Four of these hold a 76 mm thick aluminium block to the end of an air cylinder. Customers then mount the cylinder by the same four points. Depths count from the block's outer face.
- The block has an 8.5 mm hole with a counterbore 13.5 mm across and 24.5 mm deep.
- Behind the block is the head of another screw. It starts at 76.5 with an 8.1 mm hexagon socket, 5 mm deep. Its M8 thread runs from 81.5 to 94.5.
- The part must itself offer the customer an M8 thread, reaching at least 16 mm below the block's face, and must not stand out of that face.
- It is tightened with an 8 mm hexagon key.
- Pull: 800 N each at full air pressure, and up to 2.1 kN for milliseconds at the end stops.
- Indoor machines, -10 to +80 °C; 20,000 a year.

The customer's thread has to sit inside the head, so the head becomes a long sleeve: 12.5 mm across and 24 mm long, ending 0.5 mm below the face. An 8.1 mm hexagon, 5 mm deep, takes the key. The M8 thread starts below it and runs to 18 mm in the head, which is 18.5 mm below the block's face.

The shank is 67 mm long, so its tip reaches 91.5. That engages 10 mm of the thread behind and stops 3 mm before it ends. The pull of 2.1 kN on the M8 stress area of 36.6 mm² is 57 MPa.

At 20,000 a year cold heading wastes far less steel than turning this shape from bar. 23MnB4 heads well soft and is hardened afterwards. The 20 mm outer thread is rolled on a 7.2 mm blank and the inner one tapped. Zinc protects it.

The part in build123d (millimetres):

```python
"""Block screw. z = 0 is under the head, 24.5 mm below the block's outer face, and +z points out of the block."""

from build123d import *

EDGE = 0.4  # broken edges
M8 = (8, 1.25)
M8_CORE = 6.8
HEAD_D = 12.5
HEAD_L = 24
SOCKET_AF = 8.1
SOCKET_L = 5
MOUNT_THREAD_L = 18  # ISO 15552 BG is 16 at least
HOLLOW_L = 20.3
SHANK_D = 7.2  # the rolling blank
BLOCK_SCREW_L, BLOCK_SCREW_THREAD_L = 67, 20
UP = (Align.CENTER, Align.CENTER, Align.MIN)
DOWN = (Align.CENTER, Align.CENTER, Align.MAX)
length = BLOCK_SCREW_L
thread_l = BLOCK_SCREW_THREAD_L

with BuildPart() as screw:
    Cylinder(HEAD_D / 2, HEAD_L, align=UP)
    chamfer(screw.edges().sort_by(Axis.Z)[-1], EDGE)
    Cylinder(SHANK_D / 2, length, align=DOWN)
    with Locations((0, 0, -length)):
        Cylinder(M8[0] / 2, thread_l, align=UP)
    chamfer(screw.edges().sort_by(Axis.Z)[0], 0.6)
    with BuildSketch(Plane.XY.offset(HEAD_L)):
        RegularPolygon(SOCKET_AF / 2, 6, major_radius=False)
    extrude(amount=-SOCKET_L, mode=Mode.SUBTRACT)
    with Locations((0, 0, HEAD_L)):
        CounterSinkHole(M8[0] / 2, SOCKET_AF * 0.6, MOUNT_THREAD_L, 120)
        Hole(M8_CORE / 2, HOLLOW_L)

result = screw.part
```
